- Cushions the wearer's shoulder under a rigid arch that carries a robot arm.
- The arch's underside is 98 mm wide along its straight part and narrows round the curve, to about 65 mm at 64°. From the point below the arm's first axis it runs straight forward for 45 mm, then curves down over the shoulder at 93 mm radius.
- A fixing post comes through the arch from about 64° round the curve, and the pad must stop before it.
- Load: half the rig and its panel, about 34 N, for a session of work. The wearer has a nylon vest on.
- The pad stays on the arch when the rig is taken off.
- Four a year.

Pressure comes first. A strip 50 mm wide that follows the straight part and 58° of the curve has about 127 mm of length on the shoulder, so 34 N gives roughly 5 kPa, which is light for a strap worn over cloth. Ending at 58° keeps it clear of the post.

Foam 12 mm thick lets the arch settle on shoulders that don't match its radius. The strip is laser-cut flat and formed warm to the 93 mm curve, so it lies on the arch without springing off, and glue holds it there. Cutting it from a block would waste most of the foam. Its section is the same from end to end, so one flat rectangle is the whole blank and the same pad serves both shoulders.

The part in CadQuery (millimetres):

```python
"""Shoulder pad. The origin is on the arm's first axis, 59 mm above the straight part's glued face; y runs forward."""

from math import cos, radians, sin
import cadquery as cq

BIG_TAIL = 52
DECK_T = 7
ARCH_AT = 45
ARCH_R = 100
PAD_T = 12
PAD_W = 50
PAD_REAR = 0
PAD_SWEEP = 58
ARCH_CENTRE = (ARCH_AT, -BIG_TAIL - ARCH_R)


def on_arch(radius, angle):
    return ARCH_CENTRE[0] + radius * sin(radians(angle)), ARCH_CENTRE[1] + radius * cos(radians(angle))


def arch_band(plane, top, thickness, rear, sweep):
    """A strip that runs straight from rear and then follows the shoulder's arch."""
    outer, inner = ARCH_R - top, ARCH_R - top - thickness
    return (
        cq.Workplane(plane)
        .moveTo(*on_arch(outer, 0))
        .lineTo(rear, ARCH_CENTRE[1] + outer)
        .lineTo(rear, ARCH_CENTRE[1] + inner)
        .lineTo(*on_arch(inner, 0))
        .threePointArc(on_arch(inner, sweep / 2), on_arch(inner, sweep))
        .lineTo(*on_arch(outer, sweep))
        .threePointArc(on_arch(outer, sweep / 2), on_arch(outer, 0))
        .close()
    )


result = arch_band("YZ", DECK_T, PAD_T, PAD_REAR, PAD_SWEEP).extrude(PAD_W / 2, both=True)
```
